Our model truck's tyres hold no air; an insert has to carry the load inside them. There are five wheels to a truck, so we need 100,000 inserts a year.

All sizes are from the wheel's centre. The insert sits round a barrel of 31 mm radius that reaches 18.7 mm to either side. The tyre's cavity has a round crown of 64.3 mm radius at the middle. Its half width is 22.4 mm at radius 41.5, 21.3 at 48.3, 19.9 at 57.7 and 17.6 at 61.2. The tyre's beads begin 18.2 mm from the middle, close to the barrel, and must stay free to be clamped.

Each wheel normally carries 9 N, and now and then 35 N. The tread should wrap round stones and come back. The tyre is stretched over the insert by hand, and water may get in.

The insert must yield to a stone at 9 N yet fill the tyre, so I make it a solid ring of soft moulded foam, about 33 mm thick.

At the middle its radius is 64.4 mm, a touch more than the tyre's 64.3, so the tread is backed from the start. Between radius 46 and 57 the sides stay about 0.4 to 0.7 mm inside the tyre's walls, and further towards the barrel, which leaves the walls free to flex. The widest point is 21 mm from the middle, at radius 46.

Next to the barrel the ring is only 18 mm wide to either side, which keeps it out of the beads when they are clamped. Its bore is 31.5 mm in radius at the middle and 32 mm at the ends, so it slides over the barrel. This slope, and the outside that narrows towards both faces, also let the ring leave a mould parted at its middle, without slides.

The part in CadQuery (millimetres):

```python
"""Foam."""

import cadquery as cq


def mirrored(*points):
    return [*points, *((x, -y) for x, y in reversed(points) if y)]


result = (
    cq.Workplane("XZ")
    .polyline([(31.5, 0), *mirrored((32, 18), (46, 21), (57, 19.6), (63.3, 13), (64.4, 0))])
    .close()
    .revolve(360, (0, 0, 0), (0, 1, 0))
)
```
